A welding robot stands on a steel pedestal: a 381 mm square column between a 1,000 mm square floor plate and a 580 mm square top plate, which lie 979 mm apart. Eight identical stiffeners, two on each column face at 160 mm either side of its middle, must support the overhanging plates. A robot foot stands about 40 mm outside the column face and presses down with up to 8 kN. The floor anchors lie 440 mm from the column's axis and need 60 mm round them for a wrench. People walk past the pedestal. We need 192 a year.

Each stiffener joins three flat steel faces, so a flat plate welded along three sides does the job. It is laser cut from 12.7 mm S235 and painted with the welded pedestal.

The height is the full 979 mm between the plates. The head is 85 mm wide, which leaves 14.5 mm of top plate outside it for the weld. There, 8,000 N on 85 x 12.7 mm gives 7 MPa, even if one rib takes the whole foot. The foot is 155 mm wide, because the floor plate overhangs further, and it ends 94.5 mm short of the anchors' line, so a wrench has room.

One straight slope joins head and foot. It is the only free side, and the one that a passer-by touches, so both its edges get a 0.5 mm chamfer. The welded edges stay as cut.

The model, in CadQuery:

```python
"""Rib. Its sloping side stands free; the other three are welded."""

import cadquery as cq

PLATE_T = 19.05
PEDESTAL_H = 1020
TOP_PLATE_T = 22
COLUMN_L = PEDESTAL_H - PLATE_T - TOP_PLATE_T
RIB_T = 12.7
RIB_FOOT = 155
RIB_HEAD = 85
EDGE_BREAK = 0.5


def rib_blank():
    return (
        cq.Workplane("XY")
        .polyline([(0, 0), (RIB_FOOT, 0), (RIB_HEAD, COLUMN_L), (0, COLUMN_L)])
        .close()
        .extrude(RIB_T)
    )


rib = rib_blank().faces(">X").edges("#Z").chamfer(EDGE_BREAK)

result = rib
```
